An exoskeleton's right shoe needs the plate that the wearer's trainer stands on. It also links the foot to the machine's ankle. Two a year.

Datum: the floor below the ankle axis, on the sole's middle line, x forward.

- Four load cells carry it at height 20.8, with M4 threads at x = −12, y = ±22 and x = 168, y = ±26.
- A force sensor, 50 mm in diameter, mounts on the outer side at x = 22, height 57, its face 57.8 mm from the middle line. It has a 10 mm pilot and six M4 on a 38 mm circle, the first at 30°.
- Straps are screwed on with M4 from both sides at x = 68, height 50, and x = 156, height 38.
- The cloth round the heel needs a backing at x = −55, up to about height 70.
- The trainer needs 105 mm of width.

Load: 800 N down at x = 80. Indoor use.

Everything that stands up beside the shoe can be an ear bent from the same sheet, so no joint lies between ears and plate. That rules out hard 7075-T6, which would crack at a tight bend. 5052-H32 takes a 6 mm inner radius at 4.76 mm thickness.

Without its ears, the plate is 267 mm long and about 93 mm wide. With 800 N between cells 180 mm apart, the moment is 36 N m. Over about 84 mm of width that is 113 MPa, without counting the ears.

There are six ears. The sensor's is 50 mm long and reaches height 82, with the pilot and six clearance holes. Four strap ears, 30 mm long, have an M4 thread 10 mm below their tops. The heel's is plain. The side ears' inner faces are 106 mm apart. All top corners are rounded, as they stand beside the foot.

The blank is laser-cut, the ears are bent up on the brake, and the ears' holes are drilled afterwards so that bending cannot shift them.

The model, in CadQuery:

```python
"""Right foot plate."""

import math
import cadquery as cq

RIGHT = 1
CLEAR = {3: 3.4, 4: 4.5, 5: 5.5, 6: 6.6}


def ring_of(pcd, count, start=0):
    """Evenly spaced points on a bolt circle."""
    angles = [math.radians(start + 360 * k / count) for k in range(count)]
    return [(pcd / 2 * math.cos(a), pcd / 2 * math.sin(a)) for a in angles]


def grid_of(xs, ys):
    return [(x, y) for y in ys for x in xs]


def both(value):
    return -value, value


SENSOR_PILOT_D = 10
FOOT_SENSOR_X = 22
FOOT_SENSOR_Z = 57
FOOT_SENSOR_SCREWS = ring_of(38, 6, 30)
HEEL, HEEL_HALF, HEEL_R = -49, 40, 38
SOLE_OUTLINE = [(HEEL, HEEL_HALF, HEEL_R), (50, HEEL_HALF, 150), (150, 47, 150), (218, 42, 40)]  # half of the plate's outline, without its ears: x, y, radius
SOLE_T = 4.76
TREAD_T = 4
CELL_H = 12
CELLS = [*grid_of([-12], both(22)), *grid_of([168], both(26))]
SOLE_TOP = TREAD_T + SOLE_T
FOOT_PLATE_Z = SOLE_TOP + CELL_H
FOOT_PLATE_T, EAR_Y, EAR_BEND_R = 4.76, 53, 6
EAR_OUT = EAR_Y + FOOT_PLATE_T
SENSOR_EAR, INSTEP_EAR, TOE_EAR = (FOOT_SENSOR_X, 50, 82, 22), (68, 30, 60, 10), (156, 30, 48, 10)  # x, length, top, corner radius
HEEL_EAR, HEEL_EAR_X = (30, 70, 10), HEEL - EAR_BEND_R  # width, top, corner radius; its inner face
EAR_HOLE_DROP = 10


def drilled(plane, d, depth, points=((0, 0),)):
    """The drillings at points of a plane, down from it."""
    return cq.Workplane(plane).pushPoints(list(points)).circle(d / 2).extrude(-depth)


def mirrored_outline(half):
    """The corners of an outline from those on its +y side."""
    return [*((x, -y, r) for x, y, r in half), *reversed(half)]


def rounded(corners):
    """An outline from corners (x, y, radius)."""
    outline = cq.Sketch().polygon([(x, y) for x, y, _ in [*corners, corners[0]]])
    for x, y, radius in corners:
        if radius:
            corner = cq.selectors.NearestToPointSelector((x, y, 0))
            outline = outline.vertices(corner).fillet(radius).reset()
    return outline


def angle_section(foot, height, thick, radius):
    """The section of a bent flange: its outer corner at the origin, the foot along -x."""
    return rounded([(-foot, 0, 0), (0, 0, radius + thick), (0, height, 0), (-thick, height, 0), (-thick, thick, radius), (-foot, thick, 0)])


def bent_ear(plane, length, top):
    """An ear with its foot, centred on the plane of its section."""
    section = angle_section(EAR_Y / 2, top - FOOT_PLATE_Z, FOOT_PLATE_T, EAR_BEND_R)
    return cq.Workplane(plane).placeSketch(section).extrude(length / 2, both=True)


def ear_face(x, side, z):
    """In the sole's frame, on the outside of an ear: y up, z away from the foot."""
    return cq.Plane(origin=(x, side * EAR_OUT, z), xDir=(-side, 0, 0), normal=(0, side, 0))


def ears(s):
    """The ears of a foot plate, as (side, x, length, top, corner radius); the sensor's is on the outer side."""
    return [(-s, *SENSOR_EAR), *((side, *ear) for side in both(1) for ear in (INSTEP_EAR, TOE_EAR))]


s = RIGHT

plate = (
    cq.Workplane("XY", origin=(0, 0, FOOT_PLATE_Z))
    .placeSketch(rounded(mirrored_outline(SOLE_OUTLINE)))
    .extrude(FOOT_PLATE_T)
    .faces(">Z")
    .workplane(origin=(0, 0, 0))
    .pushPoints(CELLS)
    .hole(CLEAR[4])
)

for side, x, length, top, radius in ears(s):
    section = cq.Plane(origin=(x, side * EAR_OUT, FOOT_PLATE_Z), xDir=(0, side, 0), normal=(side, 0, 0))
    plate = plate.union(bent_ear(section, length, top).edges("|Y").edges(">Z").fillet(radius))

width, top, radius = HEEL_EAR
section = cq.Plane(origin=(HEEL_EAR_X - FOOT_PLATE_T, 0, FOOT_PLATE_Z), xDir=(-1, 0, 0), normal=(0, 1, 0))
plate = plate.union(bent_ear(section, width, top).edges("|X").edges(">Z").fillet(radius))

sensor = ear_face(FOOT_SENSOR_X, -s, FOOT_SENSOR_Z)
plate = plate.cut(drilled(sensor, SENSOR_PILOT_D, FOOT_PLATE_T))
plate = plate.cut(drilled(sensor, CLEAR[4], FOOT_PLATE_T, FOOT_SENSOR_SCREWS))
for side, x, _, top, _ in ears(s)[1:]:
    plate = plate.cut(drilled(ear_face(x, side, top - EAR_HOLE_DROP), 4, FOOT_PLATE_T))

result = plate
```
